This part keeps chips out of a lubrication pump's tank while an operator pours in oil.

- It hangs in a filler neck on a flat shelf. The opening in the shelf is 44.8 mm across; the wall above the shelf is 52.6 mm across.
- A cap's ceiling lies 12 mm above the shelf.
- It must hold back particles over 0.5 mm and let thin mineral oil (32 to 68 cSt) through about as fast as it is poured from a can.
- It lifts out by hand for washing, about twice a year, and goes back in any position.
- With the tank full, its lower half stands in oil. 5 to 40 °C.
- Yearly need: 3,000.

Pouring speed calls for a large mesh area, and washing calls for a stiff frame with no loose edges. So a sleeve of 40-mesh stainless cloth is laid on the mould's core and PA6 is shot round it. The openings of about 0.4 mm stop the particles named.

The frame is a cup 44 mm across and 46 mm deep below its rim, with 1° of draft so that it leaves the mould and drops easily through the 44.8 mm opening. A rim 52 mm across and 1.8 mm thick rests on the shelf.

Two windows, 32 mm high, take up most of the wall and leave two upright ribs, opposite each other and about 4.7 mm wide. The windows are cut in two opposite directions only, so two slides can form them and shut against the mesh. The sleeve runs 2 mm past the windows above and below, where the plastic grips it. The floor is solid and holds the dirt when the basket is lifted out.

The part in build123d (millimetres):

```python
"""Filler basket."""

from math import radians, tan
from build123d import *

CUT = Mode.SUBTRACT
DRAFT = 0.5
BASKET_D, BASKET_H, BASKET_WALL, BASKET_WINDOW, MESH_T = 44, 46, 1.8, (-40, -8), 0.3  # the mesh is woven but drawn as a closed sheet


def lean(height, angle=DRAFT):
    return abs(height) * tan(radians(angle))


RIGHT = Rot(0, 90, 0)


def turned(*profile, mode=Mode.ADD):
    with BuildPart() as feature:
        with BuildSketch(Plane.XZ):
            Polygon(*profile, align=None)
        revolve(axis=Axis.Z)
    add(feature.part, mode=mode)


def block(w, d, r, z0, z1, taper=0, mode=Mode.ADD):
    with BuildPart() as feature:
        with BuildSketch():
            RectangleRounded(w, d, r) if r else Rectangle(w, d)
        extrude(amount=abs(z1 - z0))
        if taper:
            draft(feature.faces().sort_by(Axis.Z)[1:-1], Plane.XY, taper)
    add(Pos(0, 0, z0) * Rot(180 * (z1 < z0), 0, 0) * feature.part, mode=mode)


def boss(d, z0, z1, taper=0, mode=Mode.ADD):
    turned((0, z0), (d / 2, z0), (d / 2 - lean(z1 - z0, taper), z1), (0, z1), mode=mode)


def bore(d, z0, z1, taper=0):
    boss(d, z0, z1, taper, CUT)


def make_basket_mesh():
    with BuildPart() as mesh:
        low, high = BASKET_WINDOW[0] - 2, BASKET_WINDOW[1] + 2
        r0, r1 = (BASKET_D / 2 - BASKET_WALL - lean(BASKET_WALL - z, 1) for z in (low, high))
        turned((r0, low), (r0 + MESH_T, low), (r1 + MESH_T, high), (r1, high))
    return mesh.part


with BuildPart() as basket:
    boss(BASKET_D, 0, -BASKET_H, 1)
    boss(BASKET_D + 8, 0, BASKET_WALL, 1)
    bore(BASKET_D - 2 * BASKET_WALL, BASKET_WALL, BASKET_WALL - BASKET_H, 1)
    with Locations((0, 0, sum(BASKET_WINDOW) / 2)), PolarLocations(0, 2), GridLocations(0, 28, 1, 2), Locations(RIGHT):
        block(BASKET_WINDOW[1] - BASKET_WINDOW[0], 24, 0, BASKET_D / 2, 2, 1, CUT)
    add(make_basket_mesh(), mode=CUT)

result = basket.part
```
